Wearers open this cover daily to charge a prosthetic ankle, by touch and with one fingernail, and it must stay put in rain and mud between times. It closes a round well 16.4 mm wide at its floor, where a charging socket stands in the centre with a flange 10.2 mm across and 2.5 mm high; the surrounding deck lies about 8 mm above the floor at the socket's axis and falls toward the front at about 23°. A finger notch 9 mm wide opens the well's front side. We make 600 devices a year with one each.

The cover has to grip, give and come off thousands of times, so it is a plug of moulded EPDM.

It holds on the socket and not on the well. A recess of 9.75 mm stretches over the 10.2 mm flange, which gives 0.45 mm of grip on the diameter. Outside it is 15.4 mm wide, and about 15.7 mm once it is stretched over the flange, leaving about 0.35 mm all round at the floor, so dirt doesn't jam it.

The top is cut at 24° to follow the deck and is 7.8 mm high at the axis, just below the surface, where little catches on it. The recess's roof has the same slope, which keeps the rubber above it an even 2.4 mm. Facing the notch, an undercut 1.5 mm deep and 2.2 mm high lets a fingernail in underneath. The upper edge is rounded to 0.7 mm.

The part in FreeCAD (millimetres):

```python
"""Port cover."""

import FreeCAD as App
import Part
from FreeCAD import Vector

PORT_FLOOR = 122
PORT_TOP = 129.8
PORT_TILT = 24
PORT_COVER_D = 15.4
SOCKET_FLANGE = 10.2
PORT_LIP = (1.5, 2.2)  # undercut for a fingernail: depth and height


def block(x0=-60, x1=60, y0=-80, y1=120, z0=-40, z1=160):
    return Part.makeBox(x1 - x0, y1 - y0, z1 - z0, Vector(x0, y0, z0))


def slanted_plug(d, top, tilt):
    """A round rubber plug whose face is tilted about X."""
    plug = Part.makeCylinder(d / 2, 20)
    above = block(y0=-60, y1=60, z0=0, z1=60)
    above.rotate(Vector(0, 0, 0), Vector(1, 0, 0), tilt)
    above.translate(Vector(0, 0, top))
    plug = plug.cut(above).Solids[0]
    # the rim of the tilted face is the only edge that stays clear of the base
    rim = [e for e in plug.Edges if e.BoundBox.ZMin > 1]
    return plug.makeFillet(0.7, rim)


cover = slanted_plug(PORT_COVER_D, PORT_TOP - PORT_FLOOR, PORT_TILT)
cover = cover.cut(slanted_plug(SOCKET_FLANGE - 0.45, PORT_TOP - PORT_FLOOR - 2.6, PORT_TILT))  # grips the socket's flange
cover = cover.cut(block(y1=PORT_LIP[0] - PORT_COVER_D / 2, z1=PORT_LIP[1]))

result = cover
Part.show(result)
```
